This carriage holds a dial indicator and a pushing screw on opposite sides of a cartridge. Sizes are from the cartridge's axis, which runs along the rail.

- **Rail:** top 28.5 mm below the axis and 15.6 mm wide. 45° bevels widen it to 21.2 mm at the edges. These end 3.4 mm under the top, then 45° bevels run in to a 15.6 mm neck. The frame lies 38 mm below the axis.
- **Along the axis:** a 20 mm spindle, which the carriage must slide over.
- **Behind, at axis height:** the indicator's 9.525 mm stem, from 17 mm back. Its dial rim starts at 37.5 mm. An M5 thumbscrew from above holds the stem.
- **In front, on the same line:** an M5 × 0.8 screw that pushes the bullet with 150 N.
- **Lock:** a bought hand lever with an M4 × 25 stud and a 9 mm washer.

It must slide freely when loose, never lift, and not shift under the push. Indoor use, 4,000 a year.

A U shape puts both tools on one line. The throat has a 13 mm radius, which clears the spindle by 3 mm. The rear arm ends 34 mm back, short of the dial, with a 9.55 mm bore for the stem. The front arm is 7.5 mm thick, tapped M5 on the same axis.

The slot rides on the rail's top and hooks under its bevels with 0.04 mm of play, so the carriage can't lift. To lock it, a 1 mm slit runs up to a 5 mm hole and frees the front jaw. The lever's stud passes a 4.5 mm hole in the jaw and threads into the body beyond the slit.

A hinge of 2.0 mm remains. The 150 N push turns the front arm outwards and so closes the jaw on the rail. If the hinge took it all, the stress would be 150 × 13.6 / (16 × 2.04² / 6) = 184 MPa, within 6061-T6.

The profile is constant over its 16 mm width, so it is milled from bar, then drilled and anodised.

The part in CadQuery (millimetres):

```python
"""Cradle. The keyhole slit lets the front jaw close on the rail."""

from math import sqrt
import cadquery as cq

AXIS_Z = 92
SEAT_Z = 54
RAIL_W = 21.2
RAIL_H = 9.5
RAIL_NECK = 15.6
RAIL_LAND = 0.6
RAIL_BEVEL = (RAIL_W - RAIL_NECK) / 2
RAIL_NECK_H = RAIL_H - RAIL_LAND - 2 * RAIL_BEVEL
CRADLE_W = 16
CRADLE_FRONT, CRADLE_BACK, CRADLE_BOTTOM = -20.5, 34, -37.5
FRONT_ARM_Z, REAR_ARM_Z, THROAT_R = 7, 10, 13
NOTCH_Y, NOTCH_Z, NOTCH_R = 25, -9.5, 3.5  # the corner is round
JAW_PLAY, JAW_RELIEF = 0.04, 0.3  # on the rail's lower bevels, and beside its neck and edges
SLIT_Y, SLIT_W, KEYHOLE_Z, KEYHOLE_D = -4.3, 1, -17, 5
LEVER_M = 4
LEVER_PITCH = 0.7
LEVER_HOLE = 4.5
LEVER_TAP_L = 27.5
LEVER_DRILL_L = 30
LEVER_Z = -23.5
STEM_BORE = 9.55
STEM_SCREW_Y = 23
THUMB_M = 5


def both_sides(half):
    return half + [(-y, z) for y, z in reversed(half)]


def jaw_section():
    """The cradle rides on the rail's top and hooks under its lower bevels."""
    neck, edge, hook = RAIL_NECK / 2 + JAW_RELIEF, RAIL_W / 2 + JAW_RELIEF, RAIL_NECK_H + JAW_RELIEF - JAW_PLAY * sqrt(2)
    return [(neck, 0), (neck, hook), (edge, hook + RAIL_BEVEL), (edge, RAIL_H)]  # the slot's upper corners are square


cradle = (
    cq.Workplane("YZ")
    .moveTo(THROAT_R, 0)
    .lineTo(THROAT_R, REAR_ARM_Z)
    .lineTo(CRADLE_BACK, REAR_ARM_Z)
    .lineTo(CRADLE_BACK, NOTCH_Z)
    .lineTo(NOTCH_Y, NOTCH_Z)
    .lineTo(NOTCH_Y, CRADLE_BOTTOM)
    .lineTo(CRADLE_FRONT, CRADLE_BOTTOM)
    .lineTo(CRADLE_FRONT, FRONT_ARM_Z)
    .lineTo(-THROAT_R, FRONT_ARM_Z)
    .lineTo(-THROAT_R, 0)
    .threePointArc((0, -THROAT_R), (THROAT_R, 0))
    .close()
    .extrude(CRADLE_W / 2, both=True)
    .edges(cq.selectors.NearestToPointSelector((0, NOTCH_Y, NOTCH_Z)))
    .fillet(NOTCH_R)
)

jaw = (
    cq.Workplane("YZ", origin=(0, 0, SEAT_Z - AXIS_Z))
    .polyline(both_sides(jaw_section()))
    .close()
    .extrude(CRADLE_W / 2, both=True)
)
keyhole = cq.Workplane("YZ").center(SLIT_Y, KEYHOLE_Z).circle(KEYHOLE_D / 2).extrude(CRADLE_W / 2, both=True)
slit = (
    cq.Workplane("YZ")
    .center(SLIT_Y, (KEYHOLE_Z + CRADLE_BOTTOM) / 2)
    .rect(SLIT_W, KEYHOLE_Z - CRADLE_BOTTOM)
    .extrude(CRADLE_W / 2, both=True)
)
cradle = cradle.cut(jaw).cut(keyhole).cut(slit)

cradle = cradle.cut(cq.Workplane("XZ").circle(STEM_BORE / 2).extrude(-CRADLE_BACK))
cradle = cradle.cut(cq.Workplane("XZ").circle(THUMB_M / 2).extrude(-CRADLE_FRONT))

for diameter, depth in [
    (LEVER_HOLE, SLIT_Y - CRADLE_FRONT),
    (LEVER_M, LEVER_TAP_L),
    (LEVER_M - LEVER_PITCH, LEVER_DRILL_L),
]:
    cradle = cradle.cut(
        cq.Workplane("XZ", origin=(0, CRADLE_FRONT, LEVER_Z)).circle(diameter / 2).extrude(-depth)
    )

cradle = cradle.cut(
    cq.Workplane("XY", origin=(0, STEM_SCREW_Y, 0)).circle(THUMB_M / 2).extrude(REAR_ARM_Z)
)

result = cradle
```
